Inside a robot's elbow a small servomotor drives a toothed belt, and this piece carries it on two posts and lets the belt be tensioned. Take the motor's axis as datum, with the driven pulley 36 mm above: the motor is 40 mm square with a 30 mm pilot and two through holes for M4 on a 46 mm circle, on a diagonal, and the posts stand 34 mm to left and right, each with an M4 screw through it. The housing's wall lies 26 mm below the axis at the middle, 24.5 at 22 mm aside and 21 at 41 mm aside. Belt pull peaks near 80 N, the centre distance must adjust by 3 mm, and 200 are needed a year.

With only 80 N of belt pull, the plate is sized by its threads and by the room. I mill it from 6061, 5 mm thick, which gives the motor's M4 screws seven turns of thread. The 30 mm pilot is bored right through, so the shaft and its pulley pass.

The posts' screws run in slots 4.5 mm wide and 7.5 long that point at the driven pulley. That gives the 3 mm of travel, and the motor stays square to the belt while it is drawn back.

The outline is 42 x 82 mm with its corners cut away. The lower edge is 21 mm from the axis, and a full rectangle would touch the housing's wall at 41 mm aside. Tapered from 23 mm outward, the plate clears the wall even at the low end of its travel. Nearly 5 mm of metal remain outside each slot.

The part in CadQuery (millimetres):

```python
"""J4 motor plate."""

import cadquery as cq

CLEAR = {3: 3.4, 4: 4.5, 5: 5.5, 6: 6.6, 8: 9}

# Servomotor
pilot = 30
pcd = 46
screw = 4
screws = 2

SMALL_PLATE_T = 5
SLOT_TRAVEL = 3

# Its origin is the motor's axis, and X points to the driven pulley; slots let it slide along X to tension the belt.
corners = [(-21, -23), (-9, -41), (9, -41), (21, -23), (21, 23), (9, 41), (-9, 41), (-21, 23)]
slots = [(0, -34), (0, 34)]
turn = 90

result = (
    cq.Workplane("XY")
    .polyline(corners)
    .close()
    .extrude(SMALL_PLATE_T)
    .edges("|Z")
    .fillet(5.5)
    .faces(">Z")
    .workplane()
    .cskHole(pilot, pilot + 2 * 0.3, 90)
    .faces(">Z")
    .workplane()
    .polarArray(pcd / 2, 45 + turn, 360, screws)
    .hole(screw)
    .faces(">Z")
    .workplane()
    .pushPoints(slots)
    .slot2D(SLOT_TRAVEL + CLEAR[screw], CLEAR[screw])
    .cutThruAll()
)
```
